A camera turret has two hollow arms, open at their outer ends. One part, used on both sides, has to close them.

- Datum: the turret's axis at deck level; x outward, y across, z up.
- The opening lies in the plane x = 63. Its outside is 66 mm wide with a round top of 33 mm radius about z = 99. Below z = 42 it spreads to 92 mm, and it ends in a flat floor with its underside at z = 2. The arm's wall is 2 mm.
- Nine bosses, 6.6 mm across, have pilot holes for 2.2 mm screws at (y, z) = (±28.5, 93), (±28.5, 68), (±28.5, 43), (±35, 6.5) and (0, 127.5).
- A servo inside, 12.2 mm wide, stands out to x = 73 between z = 82 and 105.
- An aluminium sheet that cools the arm's lamp hangs inside the opening, its outer face at x = 61.1. Beside the lamp, on the front of the round top and 35° up from z = 99, the arm's wall is notched for it: 21.6 mm wide, from x = 59.8 out to the opening.
- The turret turns past a battery housing: stay within 82 mm of its axis.
- If the robot rolls over it may land here, with 135 N.
- Spray and mud, -20 to 40 °C. 200 a year.

The cover continues the arm's rounded form outward, so it is a thin, doubly curved shell. At 200 a year that suits PA12 powder printing better than a mould. Nylon also takes the blow of a roll-over without chipping.

It reaches out to a radius of 78 mm, 4 mm inside the limit. With a 2 mm wall it still clears the servo by about 3 mm.

A tongue stands 1.6 mm into the arm's opening with 0.3 mm of play. It places the cover and makes a lap that a film of silicone can seal. Its end stays 0.3 mm clear of the lamp's aluminium sheet. At the notch beside the lamp the arm has no wall to lap, so there silicone must fill the whole gap. The tongue is cut away round the nine bosses.

The screws pass 2.5 mm holes, and their heads sit in 4.7 mm pockets on 2.5 mm of material. So all screws are the same length, although the surface above them curves away, and no head stands out to catch. The shape is symmetrical about its middle plane, so turned half round it fits the other arm.

The model, in build123d:

```python
"""Side cover. Drawn on the turret's +x side; the other is the same, turned round."""

import math
from functools import cache
from build123d import *

PLAY = 0.3  # between printed pieces
TAP_CLEAR = 2.5
TAP_HEAD = 4.7
FOOT_R = 78
FOOT_Z = 2
FOOT_TOP = 4.5
CREASE_Z = 42
CREASE_R = 8  # between the foot's slopes and the arms
FOOT_EDGE_R = 4
ARM_R = 33
TILT_Z = 99
SEAM_X = 63
SHOULDER = (17, 22)  # elliptical rounding of the arms' outer edges: across, deep
GAP = [(0, 36, 40), (15, 37.3, 41.5), (30, 40.5, 45), (45, 43, 50.5), (60, 41.8, 57), (75, 39.2, 63), (90, 38, 63.5)]  # the U: angle below the tilt axis, radius at the waist and at the faces
CHANNEL = (12.5, 25, 7)  # down the foot's slope: half widths at floor and top, depth
YOKE_WALL = 2
COVER_SCREWS = [(s * y, z) for s in (-1, 1) for y, z in ((28.5, 93), (28.5, 68), (28.5, 43), (35, 6.5))] + [(0, TILT_Z + 28.5)]
COVER_BOSS_R = 3.3
COVER_GRIP = 2.5
TONGUE = (1.2, 1.6)
LOW = (Align.CENTER, Align.CENTER, Align.MIN)
HIGH = (Align.CENTER, Align.CENTER, Align.MAX)
SUB = Mode.SUBTRACT


def gap_section(waist, face, inset):
    """One side of the gap between the arms, in x (radius) and y: a waist that flares toward the front and back faces."""
    waist, half, flare = waist + inset, ARM_R - inset, face - waist
    deep, reach = min(flare * 1.2, half - 2), ARM_R + 1 + inset  # past the faces, where the gap cuts the foot's channels
    with BuildSketch() as section:
        with BuildLine():
            for s in (-1, 1):
                Bezier((waist, s * (half - deep)), (waist, s * (half - 0.45 * deep)), (waist + 0.45 * flare, s * (half - 0.08 * deep)), (waist + 1.1 * flare, s * (half + 0.1)))
                Polyline((waist + 1.1 * flare, s * (half + 0.1)), (waist + 1.1 * flare, s * reach), (5, s * reach))
            Line((waist, deep - half), (waist, half - deep))
            Line((5, -reach), (5, reach))
        make_face()
    return section.face()


@cache
def yoke_body(inset):
    """The turret's outer form with its side covers, or the room inside it."""
    half, run, rise = ARM_R - inset, FOOT_R - ARM_R, CREASE_Z - FOOT_TOP
    on_slope = lambda y: (y, FOOT_TOP + ((FOOT_R - abs(y)) * rise - inset * math.hypot(run, rise)) / run)
    with BuildPart() as foot:
        with BuildSketch(Plane.YZ):
            Polygon(on_slope(-FOOT_R - 2), (-FOOT_R - 2, -10), (FOOT_R + 2, -10), on_slope(FOOT_R + 2), on_slope(half - 8), on_slope(8 - half), align=None)
        extrude(amount=FOOT_R + 2, both=True)
        for s in (-1, 1):  # the channel down each slope
            with BuildSketch(Plane.XZ.offset(s * (half - 9))):
                floor, top, deep = CHANNEL
                z, lean = on_slope(half - 9)[1], (top - floor) / deep
                Polygon((-floor, z - deep), (floor, z - deep), (top + lean, z + 1), (-top - lean, z + 1), align=None)
            extrude(amount=90, dir=(0, -s * run, -rise), mode=SUB)
        if not inset:
            Cylinder(FOOT_R + 1, FOOT_TOP, align=LOW)
    with BuildSketch(Plane.XY.offset(TILT_Z)) as plan:
        Rectangle(2 * SEAM_X, 2 * half)
        for s in (-1, 1):
            with Locations((s * SEAM_X, 0)):
                Rectangle(2 * (SHOULDER[0] - inset), 2 * (ARM_R - SHOULDER[1]))
            with Locations([(s * SEAM_X, y * (ARM_R - SHOULDER[1])) for y in (-1, 1)]):
                Ellipse(SHOULDER[0] - inset, SHOULDER[1] - inset)
    tilt_axis = Axis((0, 0, TILT_Z), (1, 0, 0))
    back_half = lambda face: face.split(Plane.XZ, Keep.BOTTOM)
    rows = GAP + [(180 - a, waist, face) for a, waist, face in GAP[-2::-1]]
    with BuildPart() as body:
        extrude(plan.sketch, amount=-TILT_Z)
        revolve(back_half(plan.sketch.face()), tilt_axis, 180)
        add(foot.part)
        with Locations((0, 0, FOOT_Z + inset)):
            Cylinder(FOOT_R - inset, 2 * TILT_Z, align=LOW, mode=Mode.INTERSECT)
        loft([Pos(Z=TILT_Z) * Rot(Y=a) * gap_section(waist, face, inset) for a, waist, face in rows], mode=SUB)
        for turn in (0, 180):
            revolve(back_half(Pos(Z=TILT_Z) * Rot(Z=turn) * gap_section(*GAP[0][1:], inset)), tilt_axis, 180, mode=SUB)
        with Locations((0, 0, TILT_Z + 15)):
            Box(14, 3 * ARM_R, 44, mode=SUB)
        if not inset:
            fillet([e for e in body.edges() if -0.1 < e.center().Z - CREASE_Z < 2 and -0.1 < ARM_R - abs(e.center().Y) < 4 and abs(e.center().X) > CHANNEL[1] + 5], CREASE_R)
            fillet([e for e in body.edges().filter_by(GeomType.ELLIPSE) if e.length > run and e.center().Z < CREASE_Z], FOOT_EDGE_R)
    return body.part


def seam_plane(side):
    """Where a side cover meets the yoke: z runs outward, y is up."""
    return Plane((side * SEAM_X, 0, 0), x_dir=(0, side, 0), z_dir=(side, 0, 0))


def cover_mouth(inset):
    """The opening in the yoke's end, made smaller by so much."""
    return seam_plane(1).to_local_coords(yoke_body(YOKE_WALL + inset).split(seam_plane(1)).faces().sort_by(Axis.X)[0])


seam = seam_plane(1)
with BuildPart() as room:
    add(yoke_body(YOKE_WALL))
    split(bisect_by=seam.offset(TONGUE[0]))  # leaves a flange for the tongue to stand on
    with BuildSketch(seam.offset(TONGUE[0])):
        add(cover_mouth(PLAY + TONGUE[0]))
    extrude(amount=-TONGUE[0] - TONGUE[1])
    with Locations(seam), Locations(COVER_SCREWS):
        Cylinder(COVER_BOSS_R + 0.6, 40, mode=SUB)
with BuildPart() as cover:
    add(yoke_body(0))
    split(bisect_by=seam)
    with BuildSketch(seam):
        add(cover_mouth(PLAY))
    extrude(amount=-TONGUE[1])
    add(room.part, mode=SUB)
    with Locations(seam), Locations(COVER_SCREWS):
        Cylinder(COVER_BOSS_R + 1.2, 10, align=HIGH, mode=SUB)
        Cylinder(TAP_CLEAR / 2, 20, align=LOW, mode=SUB)
        with Locations((0, 0, COVER_GRIP)):
            Cylinder(TAP_HEAD / 2, 20, align=LOW, mode=SUB)

result = cover.part
```
